- First gear of a small drive, carried and turned by a motor shaft.
- Datum: the front of the motor's can, on its axis.
- The shaft is 1 mm and ends at 7.0 mm. Its knurl, 1.06 mm across, runs from 3.2 to 6.2 mm. The motor's nose ends at 0.7 mm.
- It drives a 30-tooth face gear, module 0.5, at 3.75 to 1. The face teeth lie 4.7 to 5.7 mm ahead, with tips 1.7 mm and gap floors 2.9 mm to one side of the axis.
- On the other side a wheel turns 3.2 mm from the axis. Another gear begins 9.6 mm ahead.
- 12,000 rpm, both ways; 0.2 mN·m, 0.8 stalled.
- Needed: 2,000 a year.

The ratio asks for eight teeth. They are module 0.5 with a shift of +0.35, which thickens them at the root. The tips are 5.2 mm across: 0.3 mm short of the face gear's floor and 0.6 mm clear of the wheel on the other side.

The load is tiny, 0.8 / 2 = 0.4 N at the teeth when stalled, so moulded acetal is strong enough. The grip on the shaft is what needs care. The bore is 0.97 mm, gauged to 0.95–1.01, so the 1.06 mm knurl always bites by at least 0.05 mm. A looser moulding tolerance could lose that grip. Nearly 1 mm of wall stays between bore and tooth roots.

The pinion is 5 mm long. That covers the whole knurl and runs past both edges of the face teeth, so its place along the shaft is not critical. Both mouths of the bore have a 0.3 mm lead-in for pressing.

The part in FreeCAD (millimetres):

```python
"""Motor pinion. Its axis is z; z = 0 is the end nearest the motor, 2.2 mm ahead of the can's front."""

from math import acos, cos, pi, radians, sin, tan
import FreeCAD as App
import Part
from FreeCAD import Vector

MODULE = 0.5
PRESSURE_ANGLE = 20
TOOTH_THINNING = 0.04
MOTOR_PINION = (8, 0.35, 5.2, 2.9)
MOTOR_PINION_LENGTH = 5
MOTOR_PINION_BORE = 0.97
LEAD_IN = 0.3


def polar(radius, angle):
    return Vector(radius * cos(angle), radius * sin(angle), 0)


def gear_outline(teeth, shift, tip_d, root_d, phase=0):
    """Involute teeth with round roots. Phase 0 puts a tooth on +x, 0.5 a gap."""
    pressure = radians(PRESSURE_ANGLE)
    base = MODULE * teeth / 2 * cos(pressure)
    root = root_d / 2
    foot = max(base, root + 0.25 * MODULE)
    pitch = 2 * pi / teeth

    def half(radius):
        roll = acos(min(1, base / radius))
        return (pi / 2 + 2 * shift * tan(pressure) - TOOTH_THINNING / MODULE) / teeth + tan(pressure) - pressure - tan(roll) + roll

    def spline(points):
        curve = Part.BSplineCurve()
        curve.interpolate(points)
        return curve.toShape()

    radii = [foot + (tip_d / 2 - foot) * k / 4 for k in range(5)]
    edges = []
    for k in range(teeth):
        middle = (k + phase) * pitch
        rise = [polar(r, middle - half(r)) for r in radii]
        fall = [polar(r, middle + half(r)) for r in reversed(radii)]
        edges.append(spline(rise))
        edges.append(Part.Arc(rise[-1], polar(tip_d / 2, middle), fall[0]).toShape())
        edges.append(spline(fall))
        edges.append(Part.Arc(fall[-1], polar(root, middle + pitch / 2), polar(foot, middle + pitch - half(foot))).toShape())
    return Part.Face(Part.Wire(edges))


def bore(d, start, end, start_edge=LEAD_IN, end_edge=LEAD_IN):
    """The room of a bore along z, with a chamfer at both mouths."""
    r = d / 2
    points = [(0, start), (r + start_edge, start), (r, start + start_edge), (r, end - end_edge), (r + end_edge, end), (0, end), (0, start)]
    profile = Part.Face(Part.makePolygon([Vector(x, 0, z) for x, z in points]))
    return profile.revolve(Vector(0, 0, 0), Vector(0, 0, 1), 360)


gear = gear_outline(*MOTOR_PINION).extrude(Vector(0, 0, MOTOR_PINION_LENGTH))
gear = gear.cut(bore(MOTOR_PINION_BORE, 0, MOTOR_PINION_LENGTH))

result = gear
Part.show(result)
```
